This part carries the gears of a wind-driven toy tricycle and ties its hubless 120 × 23 mm wheel to the cockpit.

Datum: wheel centre, x forward, z up, levels toward the wind side; mm.
- Three planets, bore 6.05, at radius 34 and 90°, 210°, 330°, levels −13.0 to −1.9. Each has a 1.6 timing hole, 15.35 toward the centre.
- Planet holders: 4.4 holes, levels −1.6 to 2.5, with a flat 1.8 off centre, facing the wheel centre.
- Gearbox spigot on the wheel axis: 6.8, levels −12.2 to −18.5, flat 3.0 off centre, facing 210°.
- Reduction gear at radius 20, 30°: bore 3.45, from −7.5.
- Cockpit face at −19.6: 4.0 sockets, 6.5 deep, at x 84.8 and 96.2; 1.8 screw pilot at x 90.5; all at z −5.9.

Loads: 10 N down on the axis at level 39, or sideways at the wheel's top. 60,000 a year.

The worst job is twist: 10 N at level 39 acts 63 mm from the middle of the only link to the cockpit, and turns it with 630 N·mm. At this volume I mould it in ABS as one piece, so that every gear pin on it is placed by one tool.

A beam 9.5 mm deep runs behind the wheel and bends down to the cockpit. It is open on its far side for the mould. An open channel twists easily, so 1.1 mm ribs cross in it as diagonals.

At the wheel, a hoop of 53 mm joins four spokes: three to the planets and one to the reduction gear. The planet pins are 5.8 mm at the root, cored from behind to keep the walls even. Their 4.4 mm ends have the flat that stops the holders turning. A 1.6 mm hole in each planet's spoke takes a timing pin.

Two 4 mm pegs with crush ribs locate the cockpit. The screw between them keeps them from pulling out.

The part in FreeCAD (millimetres):

```python
"""Frame. Its origin is the wheel's centre, with x forward, y up (the brief's z) and z the level toward the wind side."""

import math
import FreeCAD as App
import Part
from FreeCAD import Vector

WALL, RIB, WEB_T = 1.5, 1.3, 1.2
DRAFT = 1.0
FINE_DRAFT = 0.6
LEAD = 0.3
GRIP, GRIP_L, EASE = 0.02, 1.2, 0.06
CRUSH, CRUSH_R, CRUSH_L = 0.2, 0.3, 1.7  # interference over the ribs; a rib's radius and length
LAND = 1.5  # the straight part of a peg or socket
PEG = 4.0
CLEAR_HOLE = 2.5
MODULE = 1.0
FAN_PINION, REDUCTION_TEETH = 12, 28
SUN_TEETH = 30
PLANET_LARGE = 38
REDUCTION_ORBIT = MODULE * (FAN_PINION + REDUCTION_TEETH) / 2
PLANET_ORBIT = MODULE * (SUN_TEETH + PLANET_LARGE) / 2
REDUCTION_ANGLE, PLANET_ANGLES = 30, (90, 210, 330)
END_PLAY = 0.3
RING_R = 60.0
PLANET_BACK = -13.0
LARGE_RIM_R = 16.9
DRUM_R = 13.8
TIMING_D, TIMING_R = 1.6, (DRUM_R + LARGE_RIM_R) / 2  # a planet is in time when this hole lies over the one in the frame
PLANET_PIN, PIN_PEG, PIN_FLAT, PIN_SHOULDER, PIN_TOP = 5.8, 4.4, 1.8, -1.6, 2.3
SPIGOT = 6.8
SPIGOT_FLAT = 3.0
HUB_TOP = -12.2
SPIGOT_END = -18.5
REDUCTION_PIN, REDUCTION_BACK = 3.2, -7.5
FRAME_BACK, BEAM_BACK, HOOP_TOP = -19.6, -29.1, -14.5
HOOP_R, HOOP_IN_R, SPOKE_W, BOSS_D = 26.5, 22.5, 8.0, 9.0
BEAM_TOP, BEAM_LOW, BEAM_STEP, STEP_H, BEAM_END, BEAM_NOSE_R = 7.0, -7.0, 65.0, 2.0, 109.0, 6.5
BEAM_CELLS, BEAM_CELL, CELL_DEPTH, BEAM_FLANGE = 4, 8.8, 2.2, 1.5
JOG_FROM, JOG_TO, TAPER_FROM, NOSE_DEPTH = 56.0, 82.0, 92.0, 3.5  # it bends down to the cockpit, and thins out beyond its screw
BRACES, BRACE_T = (0, 13, 26, 39, 52, 65, 78), 1.1  # diagonal ribs in its far side cross between these places, and take the twist
BOSS_TIE, LEAST_BAY = 4.5, 3.0  # the screw's boss joins the rib beside it, and bays of fewer mm2 stay solid
COCKPIT = Vector(93.8, 0, 54.6)
SCREW_AT = (2.4, -0.5)
DOWEL_AT = (-9.0, -0.5)
SCREW_WELL = 5.0
BEAM_SCREW_AT = ((SCREW_AT[0] + DOWEL_AT[0]) / 2, SCREW_AT[1])
UP = Vector(0, 0, 1)


def lean(height, degrees=DRAFT):
    return abs(height) * math.tan(math.radians(degrees))


def polar(radius, degrees):
    return radius * math.cos(math.radians(degrees)), radius * math.sin(math.radians(degrees))


def outline(corners, z):
    """The edges at level z through (x, y) corners; a third number rounds that corner."""
    points = [Vector(c[0], c[1], z) for c in corners]
    bends = []
    for i, point in enumerate(points):
        if len(corners[i]) < 3:
            bends.append([point])
            continue
        radius = corners[i][2]
        back = (points[i - 1] - point).normalize()
        ahead = (points[(i + 1) % len(points)] - point).normalize()
        half = back.getAngle(ahead) / 2
        reach = radius / math.tan(half)
        middle = point + (back + ahead).normalize() * (radius / math.sin(half) - radius)
        bends.append([point + back * reach, middle, point + ahead * reach])
    edges = []
    for before, bend in zip(bends[-1:] + bends, bends):
        edges.append(Part.LineSegment(before[-1], bend[0]).toShape())
        if len(bend) == 3:
            edges.append(Part.Arc(*bend).toShape())
    return edges


def narrowed(corners, by):
    """The corners of an anticlockwise outline, moved inward."""
    points = [Vector(c[0], c[1], 0) for c in corners]
    moved = []
    for i, point in enumerate(points):
        came = (point - points[i - 1]).normalize()
        goes = (points[(i + 1) % len(points)] - point).normalize()
        turn = came.cross(goes).z
        corner = point + (goes - came) * (by / turn)
        radius = [r - by if turn > 0 else r + by for r in corners[i][2:]]
        moved.append((corner.x, corner.y, *radius))
    return moved


def oblong(x0, x1, y0, y1, radius=0):
    return [(x, y, radius) if radius else (x, y) for x, y in ((x0, y0), (x1, y0), (x1, y1), (x0, y1))]


def prism(corners, z0, z1, draft=DRAFT):
    """The outline at level z0, drawn to level z1 and narrowing on its way."""
    root = outline(corners, z0)
    tip = outline(narrowed(corners, lean(z1 - z0, draft)), z1)
    faces = [Part.Face(Part.Wire(root)), Part.Face(Part.Wire(tip))]
    for a, b in zip(root, tip):
        a0, a1 = a.valueAt(a.FirstParameter), a.valueAt(a.LastParameter)
        b0, b1 = b.valueAt(b.FirstParameter), b.valueAt(b.LastParameter)
        if isinstance(a.Curve, Part.Circle):
            sweep = math.degrees(a.LastParameter - a.FirstParameter)
            faces.append(Part.LineSegment(a0, b0).toShape().revolve(a.Curve.Center, a.Curve.Axis, sweep))
        else:
            faces.append(Part.Face(Part.makePolygon([a0, a1, b1, b0, a0])))
    solid = Part.Solid(Part.Shell(faces))
    if solid.Volume < 0:
        solid.reverse()
    return solid


def turned(*profile, at=(0, 0)):
    """Revolves a closed profile of (radius, level) corners."""
    points = [Vector(radius, 0, level) for radius, level in profile]
    solid = Part.Face(Part.makePolygon(points + points[:1])).revolve(Vector(0, 0, 0), UP, 360)
    return solid.translated(Vector(at[0], at[1], 0))


def boss(d, z0, z1, draft=DRAFT, at=(0, 0)):
    return turned((0, z0), (d / 2, z0), (d / 2 - lean(z1 - z0, draft), z1), (0, z1), at=at)


def shank(d, z0, z1, land):
    """Corners from z0 on: straight for the length of its land, then with draft. Pins and their holes share this taper."""
    if land is None:
        return [(d / 2, z1)]
    straight = z0 + math.copysign(land, z1 - z0)
    return [(d / 2, straight)] * bool(land) + [(d / 2 - lean(z1 - straight, FINE_DRAFT), z1)]


def peg(d, z0, z1, land=None, at=(0, 0)):
    """A pin with a lead-in at its tip z1."""
    side = shank(d, z0, z1 - math.copysign(LEAD, z1 - z0), land)
    return turned((0, z0), (d / 2, z0), *side, (side[-1][0] - LEAD, z1), (0, z1), at=at)


def socket(d, z0, z1, land=None):
    """A hole with a lead-in at its mouth z0."""
    throat = z0 + math.copysign(LEAD, z1 - z0)
    return turned((0, z0), (d / 2 + LEAD, z0), (d / 2, throat), *shank(d, throat, z1, land and land - LEAD), (0, z1))


def crush_ribs(d, z0, z1, angles=(0, 90, 180, 270)):
    """Ribs from z0 toward z1, which a hole of d flattens."""
    way = math.copysign(1, z1 - z0)
    end = z0 + way * min(CRUSH_L, abs(z1 - z0) - LEAD - 0.1)
    return [turned((0, z0), (CRUSH_R, z0), (CRUSH_R - lean(end - z0, FINE_DRAFT), end - way * 0.6), (0.15, end), (0, end),
                   at=polar((d + CRUSH) / 2 - CRUSH_R, angle)) for angle in angles]


def tight_peg(d, z0, z1, land=None, ribs=(0, 90, 180, 270), grip=GRIP_L):
    """A peg that is pushed into a hole of d."""
    way = math.copysign(1, z1 - z0)
    collar = turned((0, z0), ((d + GRIP) / 2, z0), ((d + GRIP) / 2, z0 + way * grip), (d / 2 - EASE, z0 + way * (grip + 0.15)), (0, z0 + way * grip))
    solid = peg(d - EASE, z0, z1, land).fuse(collar)
    for rib in crush_ribs(d, z0, z1, ribs):
        solid = solid.fuse(rib)
    return solid.removeSplitter()


def keyed(d, flat, z0, z1, hole=False):
    """A tight peg from its root z0, or its hole from the mouth z0, with a flat on the -x side."""
    if hole:
        key = socket(d, z0, z1, LAND)
    else:
        key = tight_peg(d, z0, z1, LAND, ribs=(0, 110, 250))
        flat -= GRIP
    way = math.copysign(1, z1 - z0)
    start, end = z0 - way, z1 + way
    points = [Vector(-d, -d, start), Vector(-flat - lean(1, FINE_DRAFT), -d, start),
              Vector(-flat + lean(end - z0, FINE_DRAFT), -d, end), Vector(-d, -d, end)]
    return key.cut(Part.Face(Part.makePolygon(points + points[:1])).extrude(Vector(0, 2 * d, 0)))


*pegs, screw = [(COCKPIT.x + x, COCKPIT.z + z - RING_R) for x, z in (DOWEL_AT, SCREW_AT, BEAM_SCREW_AT)]
low, high, step = screw[1] - BEAM_NOSE_R + 0.5, screw[1] + BEAM_NOSE_R + 0.5, BEAM_TOP - STEP_H
floor, web, cells = FRAME_BACK + WEB_T, FRAME_BACK - WALL, HOOP_R + 3
side = [(-BOSS_D / 2 - 1, BEAM_LOW, 5), (JOG_FROM, BEAM_LOW, 30), (JOG_TO - 6, low, 30), (BEAM_END, low, BEAM_NOSE_R - 0.5), (BEAM_END, high, BEAM_NOSE_R - 0.5),
        (JOG_TO, high, 15), (BEAM_STEP + 6, step, 10), (BEAM_STEP + 0.6, step, 1.5), (BEAM_STEP, BEAM_TOP), (-BOSS_D / 2 - 1, BEAM_TOP, 5)]
inside = [(-BOSS_D / 2, BEAM_LOW + BEAM_FLANGE), (JOG_FROM, BEAM_LOW + BEAM_FLANGE, 30), (JOG_TO - 6, low + BEAM_FLANGE, 30), (BEAM_END - WEB_T, low + BEAM_FLANGE, 4.5),
          (BEAM_END - WEB_T, high - BEAM_FLANGE, 4.5), (JOG_TO - 0.3, high - BEAM_FLANGE, 15), (BEAM_STEP + 5.7, step - BEAM_FLANGE, 10), (BEAM_STEP - 1, step - BEAM_FLANGE),
          (BEAM_STEP - 5, BEAM_TOP - BEAM_FLANGE), (-BOSS_D / 2, BEAM_TOP - BEAM_FLANGE)]

# The bays narrow toward the web, so the ribs and bosses between them widen.
bay_top = FRAME_BACK - WEB_T
bays = prism(inside, BEAM_BACK, bay_top, FINE_DRAFT)
side_face = Part.Face(Part.Wire(outline(side, 0)))
spans = [side_face.common(Part.makeLine(Vector(x + 0.1, -RING_R, 0), Vector(x + 0.1, RING_R, 0))).BoundBox for x in (*BRACES, screw[0])]
for a, b in zip(spans, spans[1:]):
    for start, end in ((Vector(a.XMin, a.YMin + 0.7, 0), Vector(b.XMin, b.YMax - 0.7, 0)), (Vector(a.XMin, a.YMax - 0.7, 0), Vector(b.XMin, b.YMin + 0.7, 0))):
        run = end - start
        reach = (run.Length + 1) / 2
        brace = prism(oblong(-reach, reach, -BRACE_T / 2, BRACE_T / 2), BEAM_BACK, bay_top, -FINE_DRAFT)
        brace.Placement = App.Placement(start + run * 0.5, App.Rotation(UP, math.degrees(math.atan2(run.y, run.x))))
        bays = bays.cut(brace)
bays = bays.cut(boss(2 * (BEAM_TOP - 1), BEAM_BACK, bay_top, -FINE_DRAFT))
bays = bays.cut(boss(SCREW_WELL + 2 * WEB_T, BEAM_BACK, bay_top, -FINE_DRAFT, at=screw))
tie = prism(oblong(0, BOSS_TIE, -BOSS_TIE / 2, BOSS_TIE / 2), BEAM_BACK, bay_top, -FINE_DRAFT)
tie.Placement = App.Placement(Vector(screw[0], screw[1], 0), App.Rotation(UP, 135))
bays = bays.cut(tie)

# The beam runs from the hub along the cockpit's left side.
frame = prism(side, FRAME_BACK, BEAM_BACK, FINE_DRAFT)
for bay in bays.Solids:
    if min(bay.Faces, key=lambda face: face.CenterOfMass.z).Area > LEAST_BAY:
        frame = frame.cut(bay)
frame = frame.fuse(prism(oblong(cells - RIB, cells + BEAM_CELLS * BEAM_CELL, BEAM_LOW + 0.5, BEAM_TOP - 0.5), FRAME_BACK, FRAME_BACK - CELL_DEPTH - WEB_T)).removeSplitter()
for k in range(BEAM_CELLS):
    x = cells + k * BEAM_CELL
    frame = frame.cut(prism(oblong(x, x + BEAM_CELL - RIB, BEAM_LOW + BEAM_FLANGE, BEAM_TOP - BEAM_FLANGE, 0.5), FRAME_BACK, FRAME_BACK - CELL_DEPTH))
nose = [Vector(x, -RING_R, z) for x, z in ((TAPER_FROM, BEAM_BACK), (BEAM_END + 1, FRAME_BACK - NOSE_DEPTH), (BEAM_END + 1, BEAM_BACK - 1), (TAPER_FROM, BEAM_BACK - 1))]
frame = frame.cut(Part.Face(Part.makePolygon(nose + nose[:1])).extrude(Vector(0, 2 * RING_R, 0)))
for x, y in pegs:  # two pegs place it on the cockpit, and a screw between them holds it
    frame = frame.fuse(tight_peg(PEG, FRAME_BACK, FRAME_BACK + 6, LAND, ribs=(90, 270)).translated(Vector(x, y, 0)))
frame = frame.cut(boss(SCREW_WELL, BEAM_BACK, web, FINE_DRAFT, at=screw))
frame = frame.cut(boss(CLEAR_HOLE, FRAME_BACK, web, at=screw))

# The carrier: a hoop, four spokes, a pin for each planet and for the reduction gear, and the gearbox's seat.
frame = frame.fuse(turned((HOOP_IN_R, FRAME_BACK), (HOOP_R, FRAME_BACK), (HOOP_R - 0.1, HOOP_TOP), (HOOP_R - 1.8, HOOP_TOP), (HOOP_R - 1.9, floor), (HOOP_IN_R, floor)))
frame = frame.fuse(boss(SPIGOT + 3.6, FRAME_BACK, HUB_TOP))

timing, planet = (PLANET_ORBIT - TIMING_R, 0), (PLANET_ORBIT, 0)
arm = prism(oblong(0, PLANET_ORBIT, -SPOKE_W / 2, SPOKE_W / 2), FRAME_BACK, floor)
arm = arm.fuse(prism(oblong(0, HOOP_R - 1, -WALL / 2, WALL / 2), floor, HOOP_TOP - 0.5))
for y in (SPOKE_W / 2 - 0.9, 0.9 - SPOKE_W / 2):
    arm = arm.fuse(prism(oblong(HOOP_R - 1.2, PLANET_ORBIT - 1, y - WALL / 2, y + WALL / 2), floor, HOOP_TOP - 0.2))
arm = arm.fuse(boss(TIMING_D + 2 * WEB_T, floor, HOOP_TOP - 0.4, at=timing))
arm = arm.cut(boss(TIMING_D, HOOP_TOP - 0.4, FRAME_BACK, FINE_DRAFT, at=timing))
arm = arm.fuse(boss(BOSS_D, FRAME_BACK, PLANET_BACK - END_PLAY, at=planet))
arm = arm.cut(boss(BOSS_D - 2 * WALL, FRAME_BACK, PLANET_BACK - END_PLAY - WALL, at=planet))
arm = arm.fuse(boss(PLANET_PIN, PLANET_BACK - END_PLAY, PIN_SHOULDER, FINE_DRAFT, at=planet))
arm = arm.cut(boss(PLANET_PIN - 2 * WALL, FRAME_BACK + 3, PIN_SHOULDER - 2, FINE_DRAFT, at=planet))
arm = arm.fuse(keyed(PIN_PEG, PIN_FLAT, PIN_SHOULDER, PIN_TOP).translated(Vector(PLANET_ORBIT, 0, 0))).removeSplitter()
for angle in PLANET_ANGLES:
    frame = frame.fuse(arm.rotated(Vector(0, 0, 0), UP, angle))

reduction = polar(REDUCTION_ORBIT, REDUCTION_ANGLE)
frame = frame.fuse(prism(oblong(0, HOOP_R - 2.5, -3, 3), FRAME_BACK, floor).rotated(Vector(0, 0, 0), UP, REDUCTION_ANGLE))
frame = frame.fuse(boss(BOSS_D - 1.1, FRAME_BACK, REDUCTION_BACK - END_PLAY, at=reduction)).removeSplitter()
frame = frame.cut(boss(BOSS_D - 3.5, REDUCTION_BACK - END_PLAY, HOOP_TOP + 2, at=reduction))
frame = frame.cut(boss(BOSS_D - 3.7, FRAME_BACK, HOOP_TOP + 2 - WALL, at=reduction))
frame = frame.fuse(peg(REDUCTION_PIN + 2 * lean(HOOP_TOP + 2 - REDUCTION_BACK, FINE_DRAFT), HOOP_TOP + 2, REDUCTION_BACK + 4.5, 0, at=reduction))

frame = frame.cut(keyed(SPIGOT, SPIGOT_FLAT, HUB_TOP, SPIGOT_END - 0.5, hole=True).rotated(Vector(0, 0, 0), UP, REDUCTION_ANGLE))
frame = frame.cut(boss(2 * (BEAM_TOP - 1 - WEB_T), BEAM_BACK, web))
frame = frame.cut(boss(SPIGOT + 0.4, web, SPIGOT_END - 0.5))

result = frame.removeSplitter()
Part.show(result)
```
